Hung beneath a steel shelf in a cleaning robot, this part holds the vacuum blower, collects its exhaust and quietens it. Datum is the shelf's underside and the blower's axis. The fan housing, 130 mm across, must rest on a 4 mm rubber disc, 132 mm wide, whose underside is 53 mm down. The motor below it, 88 mm across, ends 115 mm down, and its leads leave downward through a 16 mm grommet. The shelf has M5 studs on an 86 mm radius at 30°, 150° and 270°, counted from the robot's left. A 40 mm hose leaves to the right, 134 mm down, and needs 20 mm to grip. A motor driver's face stands 53 mm behind the axis from 97 to 157 mm down; cables cross 185 mm down. The blower weighs 1.5 kg. The exhaust is warm. 2,000 a year.

The can must carry the blower, seal in its air and fit beside the driver, which asks for a stepped, closed shape. Injection-moulded ABS makes it in one piece, 2.5 mm thick.

- The upper part has an inner radius of about 69 mm and ends in a ledge 53 mm down, which carries the rubber disc and the blower.
- Below the ledge the radius drops to 50 mm and tapers to 47 mm. The outside passes the driver with about 1.5 mm to spare.
- The floor is 170 mm down, 55 mm below the motor. That leaves room for the air to turn and for a foam ring. A 16 mm hole in it takes the grommet.
- The 40 mm spigot ends 76 mm from the axis and gives the hose its 20 mm. It lies across the mould, so a slide forms it.
- A 3 mm flange has three ears for the studs.
- Walls have 1.5° of draft.

How ABS bears the exhaust when the suction hose is blocked is to be tested.

The part in CadQuery (millimetres):

```python
"""Muffler."""

import math
import cadquery as cq

WALL = 3
DRAFT = 1.5
OUTLET_AT = (-163, 305, 258)
CHASSIS_TOP = 164
STOREY = 228
SHELF_Z = CHASSIS_TOP + STOREY
CLEAR = {3: 3.4, 4: 4.5, 5: 5.5, 6: 6.6, 8: 9}
DUCT_D = 40
BLOWER_SIZE = (45, 88, 66)
BLOWER_TOP = SHELF_Z - 4
SEAT_SIZE = (132, 88, 4)
CAN_R, CAN_DEPTH, CAN_WALL, CAN_EAR, CAN_EARS = (69, 47), 170, 2.5, 86, (30, 150, 270)
CAN_SPIGOT = (56, 76)
CAN_GROMMET = (16, 10.5, CAN_WALL)


def tan(angle):
    return math.tan(math.radians(angle))


def taper(point, way, d, length, angle=1):
    """A drafted boss, well or cored hole, d across at the point."""
    return cq.Workplane(obj=cq.Solid.makeCone(d / 2, d / 2 + length * tan(angle), length, point, way))


X = cq.Vector(1, 0, 0)

CAN_LEDGE = BLOWER_TOP - BLOWER_SIZE[0] - SEAT_SIZE[2] - SHELF_Z


def can_form(depth):
    """The muffler hangs from z = 0; depth 0 is its inside."""
    (wide, narrow), lean = CAN_R, tan(DRAFT)
    return (
        cq.Workplane("XZ")
        .polyline([
            (0, 1),
            (wide + depth - (CAN_LEDGE - 1) * lean, 1),
            (wide + depth, CAN_LEDGE - depth),
            (narrow + depth + (CAN_DEPTH + CAN_LEDGE) * lean, CAN_LEDGE - depth),
            (narrow + depth, -CAN_DEPTH - depth),
            (0, -CAN_DEPTH - depth),
        ])
        .close()
        .revolve(360, (0, 0, 0), (0, 1, 0))
    )


CAN_OUTLET = cq.Vector(-CAN_SPIGOT[1], 0, OUTLET_AT[2] - SHELF_Z)

# flange with its ears
flange = (
    cq.Workplane("XY")
    .circle(CAN_R[0] + 7)
    .extrude(-WALL)
    .union(
        cq.Workplane("XY")
        .polarArray(CAN_EAR - 6, CAN_EARS[0], 360, len(CAN_EARS))
        .circle(13)
        .extrude(-WALL)
    )
    .cut(
        cq.Workplane("XY")
        .polarArray(CAN_EAR, CAN_EARS[0], 360, len(CAN_EARS))
        .circle(CLEAR[5] / 2)
        .extrude(-WALL)
    )
)

# can, open at the flange's top face
can = can_form(CAN_WALL).cut(cq.Workplane("XY").circle(2 * CAN_R[0]).extrude(10))

outlet = taper(CAN_OUTLET, X, DUCT_D, CAN_SPIGOT[1], 0.6)
outlet_core = taper(CAN_OUTLET - X, X, DUCT_D - 4, CAN_SPIGOT[1], -0.6)

# the blower's leads
leads = cq.Workplane("XY", origin=(0, 0, 1 - CAN_DEPTH)).circle(CAN_GROMMET[0] / 2).extrude(-10)

result = (
    flange
    .union(can)
    .union(outlet)
    .cut(can_form(0))
    .cut(outlet_core)
    .cut(leads)
)
```
